One plate on one shell of a two-shell grapple has three pins to hold. A link between the shells keeps them in step, and this plate takes half of the link's load. We need 300 a year.

Positions from the pivot axis, outward and up: pivot pin 35 mm at 0, 0; link pin 30 mm at -46, 42; cylinder pin 30 mm at 30, 98, which is only steadied here. A spacer tube, 57 mm outside, stands on the plate's inner face round the cylinder pin. Heads and washers reach 43 mm across.

The shell's 60 mm tube lies at 71.7, 15.4. Its 6 mm skin touches the tube's upper side, falls 11 degrees outward and ends 4 mm inboard of the tube's axis. The frame's bearing starts 11 mm outboard of the plate's inner face.

If a hirer jams one shell, the link pin brings 85 kN and the pivot 114 kN. Mud and grit are everywhere.

The jammed shell sets the sizes. The link pin and the pivot each get a lobe of 30 mm radius. In 10 mm plate, the most that the gap to the bearing allows, the link's hole sees 85 kN / (2 x 15 x 10) = 283 MPa. The pivot's larger hole leaves 12.5 mm a side, and sees 456 MPa. Structural plate would yield there; 450 HB wear steel has about 1,100 MPa.

The cylinder pin is only steadied, so a 26 mm lobe is enough, and it still carries the pin's head. The spacer tube stands out 2.5 mm beyond it, which leaves a corner for the seam. The outline runs straight from lobe to lobe, which leaves a broad web between the three pins and the tube.

The plate wraps the tube except at the skin. The skin passes through a slot between a small foot above and a gusset below. I have it laser cut, and bore the three pin holes once the shell is welded, so that they line up with the other plates.

CAD program (CadQuery, mm):

```python
"""Timing ear: the shell's plate for the pivot, link and cylinder pins."""

import math
import cadquery as cq

CRANK = (30, 98)
UPPER_LINK_PIN = (-46, 42)
PIN_D = 30
PIVOT_D = 35
FIT_UP = 0.4  # on the diameter of a cut hole that takes a welded piece
SKIN_T, SKIN_R, SKIN_CENTRE, SKIN_SLOPE = 6, 105, (139, -68), 11
SKIN_TOP, SKIN_LAP = 82, 4  # straight from the curve to the tube, and on past it
TUBE_D = 60
EAR_T = 10
EAR_R = 30
CRANK_R = 26
EAR_SADDLE_R = 43
EAR_FOOT = 12
EAR_RELIEF, EAR_GUSSET = 21, 48  # from the tube's axis along the skin's underside
ALONG = cq.Vector(math.cos(math.radians(SKIN_SLOPE)), -math.sin(math.radians(SKIN_SLOPE)))
ACROSS = cq.Vector(-ALONG.y, ALONG.x)
TUBE = cq.Vector(SKIN_CENTRE) - ALONG * SKIN_TOP + ACROSS * (SKIN_R - SKIN_T - TUBE_D / 2)


def belt(wheels):
    """The outline of a belt laid anticlockwise round (x, y, radius); a negative radius is a hollow, 0 a corner."""
    runs = []
    for (x0, y0, r0), (x1, y1, r1) in zip(wheels, wheels[1:] + wheels[:1]):
        way = math.atan2(y1 - y0, x1 - x0) - math.asin((r1 - r0) / math.hypot(x1 - x0, y1 - y0))
        out = cq.Vector(math.sin(way), -math.cos(way))
        runs.append((cq.Vector(x0, y0) + out * r0, cq.Vector(x1, y1) + out * r1))
    start = runs[0][0]
    outline = cq.Workplane("XY").moveTo(start.x, start.y)
    for (_, b), (c, _) in zip(runs, runs[1:] + runs[:1]):
        outline = outline.lineTo(b.x, b.y)
        if (c - b).Length > 1e-6:
            outline = outline.tangentArcPoint(c, relative=False)
    return outline.close()


PIVOT = (0, 0)
wheels = [(*CRANK, CRANK_R), (*UPPER_LINK_PIN, EAR_R), (*PIVOT, EAR_R)]

under = TUBE_D / 2 - FIT_UP
saddle = (TUBE.x, TUBE.y, EAR_SADDLE_R)
gusset, toe = TUBE + ALONG * EAR_GUSSET + ACROSS * under, TUBE + ALONG * EAR_FOOT + ACROSS * (EAR_SADDLE_R - 1)

# the tube, the relief under the skin, the skin and the space above it
seat = (
    cq.Workplane(cq.Plane(origin=TUBE, xDir=ALONG, normal=(0, 0, 1)))
    .circle((TUBE_D + FIT_UP) / 2)
    .extrude(EAR_T)
    .moveTo(0, 0)
    .rect(EAR_RELIEF, under, centered=False)
    .extrude(EAR_T)
    .moveTo(-SKIN_LAP - FIT_UP, under)
    .rect(TUBE_D, SKIN_T + FIT_UP, centered=False)
    .extrude(EAR_T)
    .moveTo(EAR_FOOT, under)
    .rect(TUBE_D, TUBE_D, centered=False)
    .extrude(EAR_T)
)

result = (
    belt([saddle, (gusset.x, gusset.y, 0), (toe.x, toe.y, 0), *wheels])
    .extrude(EAR_T)
    .cut(seat)
    .pushPoints([CRANK, UPPER_LINK_PIN])
    .circle(PIN_D / 2)
    .cutThruAll()
    .pushPoints([PIVOT])
    .circle(PIVOT_D / 2)
    .cutThruAll()
)
```
